- Clamps a soldering iron in its holder, and comes off to change the iron.
- Datum: the iron's axis, at the middle of the clamped length.
- Iron: round shank, 16 mm across.
- Holder: 35 mm across, cut away to a flat face through the axis over a length of 25 mm, with shoulders at both ends. It has M3 threads at 12 mm either side of the axis, 6.5 mm deep.
- Screws: M3 x 12 cap screws, put in square to that face.
- Loads: the iron's 110 g and up to 20 N along it from the tip.
- Warm from the iron, with flux fumes.
- Number: one for each of two irons, 400 a year.

The cap has to squeeze the shank before it meets the holder. It is therefore slightly less than half a ring: its joint face stops 1 mm short of the holder's, and that gap lets the screws pull.

The outside follows the holder's 35 mm and the bore is 16 mm. At 24.6 mm long it drops between the shoulders with 0.2 mm at each end.

The screw heads bear 7 mm from the axis, in counterbores, so little stands out to catch a lead. From there a 12 mm screw reaches 5 mm into the holder's thread, short of its end.

Aluminium 6061 bears the warmth and matches the load, which is light. I mill the profile from bar standing on end, then lay it on its joint face for the counterbores. Tumbling and anodising finish it.

The part in build123d (millimetres):

```python
"""Holder cap."""

from build123d import *

RIGHT = (1, 0, 0)
UNDER = (Align.CENTER, Align.CENTER, Align.MAX)
CLEAR = {3: 3.4, 4: 4.5, 5: 5.5, 6: 6.6, 8: 9}  # ISO 273 medium
HEAD_ROOM = {3: 6.2, 4: 7.8, 5: 9.5}


def grid(xs, ys, z=0):
    return [(x, y, z) for x in xs for y in ys]


def pair(half, middle=0):
    return middle - half, middle + half


HOLDER_D = 35
HOLDER_BORE = 16
CAP_Z, CAP_SCREW_Y, CAP_GAP = (111, 136), 12, 1


def facing(spots, way):
    return [Location(Plane(spot, z_dir=way)) for spot in spots]


def holes(spots, way, d, depth):
    """Holes that open toward way."""
    with Locations(*facing(spots, way)):
        Cylinder(d / 2, depth, align=UNDER, mode=Mode.SUBTRACT)


def counterbores(spots, way, m, depth, sink):
    holes(spots, way, CLEAR[m], depth)
    holes(spots, way, HEAD_ROOM[m], sink)


def span(x, y, radius=0, mode=Mode.ADD):
    with Locations((sum(x) / 2, sum(y) / 2)):
        size = abs(x[1] - x[0]), abs(y[1] - y[0])
        RectangleRounded(*size, radius, mode=mode) if radius else Rectangle(*size, mode=mode)


CAP_SEAT = 7

h = CAP_Z[1] - CAP_Z[0] - 0.4
with BuildPart() as cap:
    with BuildSketch():
        Circle(HOLDER_D / 2)
        Circle(HOLDER_BORE / 2, mode=Mode.SUBTRACT)
        span((-HOLDER_D, CAP_GAP), pair(HOLDER_D), mode=Mode.SUBTRACT)
    extrude(amount=h / 2, both=True)
    counterbores(grid([HOLDER_D / 2], pair(CAP_SCREW_Y)), RIGHT, 3, HOLDER_D / 2, HOLDER_D / 2 - CAP_SEAT)

result = cap.part
```
